Turning this upright screw by its thumbwheel raises or lowers the motor head of an edge router by 1 mm a turn, over 35 mm. Taking the base's top face as zero, the screw turns without end play in an 8 mm bore through the base, 6.5 mm thick, with free space under it down to -11.3 mm; the plastic thumbwheel sits from 0.5 to 14.5 mm; and a spring-loaded M12 x 1 half nut in the head works between 21.5 and 64.5 mm, while the head itself passes over the screw with a 12.2 mm hole and must come to rest at 16.5 mm. At that lower stop a hand may press with 100 N, the setting must not creep when the wheel is let go, wood dust is everywhere, and 50,000 screws are used each year.

One stepped pin does the whole job, so it is cold headed from C10C steel and finished by turning, which wastes little metal at 50,000 a year.

The M12 x 1 thread starts 18 mm above the base and ends at 69.5 mm, so it covers the half nut's whole range. Its lead angle is about 1.6°, far below the friction angle of steel on brass, so the head's weight cannot turn it. Below the thread a 13.5 mm collar is wider than the head's 12.2 mm hole and forms the lower stop.

The thumbwheel's seat is 11 mm across and knurled. Its lower end rests on the base and takes the hand's 100 N over about 35 mm², or 3 MPa. The 7.9 mm journal passes through the base with 0.1 mm of play. Near its foot a groove 6 mm in diameter takes an E-clip, which holds a wave spring against the underside and so removes the end play.

The model, in build123d:

```python
"""Depth screw, upright on the z axis. The base's top face, the brief's zero, lies at z = 12.5."""

from build123d import *

BASE_TOP = 12.5
SCREW_D = 12
SCREW_PITCH = 1
SCREW_TOP = 82
SCREW_COLLAR_D, SCREW_COLLAR_TOP, THREAD_FOOT = 13.5, 29, 30.5
SCREW_FOOT = 1.5
KNURL_D = 11
JOURNAL_D = 7.9
CLIP_Z = 2.9
CLIP_GROOVE_D = 6
CLIP_GROOVE_W = 0.8
WHEEL_Z = 13
WHEEL_H = 14


def span(x0, x1, y0, y1):
    return [(x0, y0), (x1, y0), (x1, y1), (x0, y1)]


def turned(profile):
    with BuildPart(mode=Mode.PRIVATE) as p:
        with BuildSketch(Plane.XZ):
            Polygon(*profile, align=None)
        revolve(axis=Axis.Z)
    return p.part


def depth_screw_profile(thread_d=SCREW_D):
    r, collar, knurl, journal = thread_d / 2, SCREW_COLLAR_D / 2, KNURL_D / 2, JOURNAL_D / 2
    blank = (SCREW_D - 0.65 * SCREW_PITCH) / 2
    return [(0, SCREW_FOOT), (journal - 0.2, SCREW_FOOT), (journal, SCREW_FOOT + 0.2), (journal, BASE_TOP), (knurl - 0.3, BASE_TOP),
            (knurl, BASE_TOP + 0.5), (knurl, WHEEL_Z + WHEEL_H), (collar, WHEEL_Z + WHEEL_H), (collar, SCREW_COLLAR_TOP),
            (blank, SCREW_COLLAR_TOP), (blank, THREAD_FOOT), (r, THREAD_FOOT + 0.1), (r, SCREW_TOP - 0.8), (SCREW_D / 2 - 0.8, SCREW_TOP), (0, SCREW_TOP)]


with BuildPart() as p:
    add(turned(depth_screw_profile()))
    add(turned(span(CLIP_GROOVE_D / 2, JOURNAL_D, CLIP_Z, CLIP_Z + CLIP_GROOVE_W)), mode=Mode.SUBTRACT)

result = p.part
```
